- Holds up the upper run of a duct crawler's drive chain, so that it clears the lower run. The chain runs both ways at 0.09 m/s, dry and dusty.
- Datum: the deck's top at its edge. x outboard, y aft from mid-length, z up.
- Chain ISO 04 in the plane x 6: rollers 4 mm, 2.8 mm between inner plates, links 5 mm high, 7.4 mm over pins.
- 15-tooth sprockets at y ±74, z −13.5.
- The lower run passes over idlers at y −41.2 and 10, where its links reach z 0.15. The one at y 10 is the tensioner: its links get there only at the top of its travel, and reach z −9.2 with a new chain.
- Deck 3 mm thick, with M3 threads below it at x −3, y −43.5 and −31.5.
- Keep clear: a screw head, 5.7 mm, at (−3, −1); a camera base inboard of x −6, from y 2 aft; a tyre at x 13.
- Chain pull 47 N, 138 N at a stall.
- 240 a year: the other side takes the same piece, turned round.

Acetal slides on steel without oil and mills cleanly, so the guide is one milled piece with no rollers of its own.

The chain's rollers run on a rail 2.4 mm wide that fits between the inner plates. Its top is at z 4.8. Roller centres are then at 6.8 and the links' lower edges at 4.3, half a millimetre above the flange. The bends at both ends press the chain down with only about 0.28 of its pull, 39 N at a stall.

Each end of the rail drops 0.8 mm over 4 mm, so rollers climb on without a knock in either direction. The flange is sunk as much beside these ramps, where the plates tilt.

Underneath, the outboard part is relieved to z 1, which clears the lower run by 0.85 mm. A fence 1.2 mm deep lies against the deck's edge and lines up the rail, so the two screws only clamp. A notch goes round the deck screw's head.

The part in OpenSCAD (millimetres):

```openscad
// Chain guide. Here x counts from the crawler's middle, so the deck's edge, the brief's x 0, is at x 51; y and z are the brief's.

$fn = 96;
eps = 0.01;

CLEARANCE = 3.4;  // M3
INNER_X = 45;
PLATE_T = 6;
OUTER_X = INNER_X + PLATE_T;
RIM_SCREW_X = INNER_X + PLATE_T / 2;
DECK_SCREW_Y = -1;  // the deck screw on the right edge that the notch is for
CHAIN_X = 57;
GUIDE_Y = [-48, 18];
GUIDE_X = 44;
GUIDE_TAIL_X = 48.5;
GUIDE_T = 3.8;
GUIDE_RELIEF = 1;
RAIL_W = 2.4;
RAIL_TOP = 4.8;
RAMP_L = 4;
RAMP_DROP = 0.8;
RAMP_RELIEF_W = 3;  // beside each ramp the flange is sunk as far as the ramp drops, and clears the link plates
GUIDE_SCREW_Y = [-43.5, -31.5];
GUIDE_BORE_D = 6.2;
GUIDE_SEAT = 2.3;
GUIDE_NOTCH_W = 7;
FENCE_W = 1.5;  // lies against the deck's edge, and lines the rail up with the chain
FENCE_H = 1.2;

RAIL_X = [CHAIN_X - RAIL_W / 2, CHAIN_X + RAIL_W / 2];
GUIDE_EDGE = OUTER_X + 0.3;
NOTCH_Y = [for (way = [-1, 1]) DECK_SCREW_Y + way * GUIDE_NOTCH_W / 2];  // round a deck screw's head
GUIDE_OUTLINE = [
    [RAIL_X[1], GUIDE_Y[0], 0],
    [RAIL_X[1], GUIDE_Y[1], 0],
    [GUIDE_TAIL_X, GUIDE_Y[1], 1],
    [GUIDE_TAIL_X, NOTCH_Y[1], 0],
    [GUIDE_EDGE, NOTCH_Y[1], 2.5],
    [GUIDE_EDGE, NOTCH_Y[0], 2.5],
    [GUIDE_X, NOTCH_Y[0], 2],
    [GUIDE_X, GUIDE_Y[0], 2]
];

function xy(corner) = [corner[0], corner[1]];
function toward(a, b) = (b - a) / norm(b - a);

// The points of a square corner p, rounded by r, between the corners before and after it.
function corner_points(before, p, after, r) =
    let (a = toward(p, before), b = toward(p, after), steps = $fn / 4)
    r == 0 ? [p] :
    [for (i = [0 : steps])
        let (t = 90 * i / steps)
        p + r * (a * (1 - sin(t)) + b * (1 - cos(t)))];

// An outline from [x, y, radius] corners, all of them square.
module rounded_outline(corners) {
    n = len(corners);
    polygon([
        for (i = [0 : n - 1])
            each corner_points(xy(corners[(i + n - 1) % n]), xy(corners[i]),
                               xy(corners[(i + 1) % n]), corners[i][2])
    ]);
}

module flange() {
    start = GUIDE_Y[0];
    length = GUIDE_Y[1] - start;

    difference() {
        translate([0, 0, -FENCE_H])
            linear_extrude(FENCE_H + GUIDE_T)
                rounded_outline(GUIDE_OUTLINE);

        // the sole
        translate([GUIDE_X - eps, start - eps, -FENCE_H - eps])
            cube([OUTER_X - GUIDE_X + eps, length + 2 * eps, FENCE_H + eps]);

        // the relief over the idlers
        translate([OUTER_X + FENCE_W, start - eps, -FENCE_H - eps])
            cube([RAIL_X[1] - OUTER_X - FENCE_W + eps, length + 2 * eps, FENCE_H + GUIDE_RELIEF + eps]);

        // beside the ramps
        for (y = GUIDE_Y)
            translate([RAIL_X[0] - RAMP_RELIEF_W / 2, y, GUIDE_T - RAMP_DROP])
                linear_extrude(RAMP_DROP + eps)
                    hull()
                        for (way = [-1, 1])
                            translate([0, way * RAMP_L])
                                circle(d = RAMP_RELIEF_W);

        for (y = GUIDE_SCREW_Y)
            translate([RIM_SCREW_X, y, 0]) {
                translate([0, 0, -eps])
                    cylinder(d = CLEARANCE, h = GUIDE_T + 2 * eps);
                translate([0, 0, GUIDE_SEAT])
                    cylinder(d = GUIDE_BORE_D, h = GUIDE_T - GUIDE_SEAT + eps);
            }
    }
}

module rail() {
    start = GUIDE_Y[0];
    end = GUIDE_Y[1];

    translate([RAIL_X[0], 0, 0])
        rotate([90, 0, 90])
            linear_extrude(RAIL_W)
                polygon([
                    [start, GUIDE_T - eps],
                    [end, GUIDE_T - eps],
                    [end, RAIL_TOP - RAMP_DROP],
                    [end - RAMP_L, RAIL_TOP],
                    [start + RAMP_L, RAIL_TOP],
                    [start, RAIL_TOP - RAMP_DROP]
                ]);
}

union() {
    flange();
    rail();
}
```
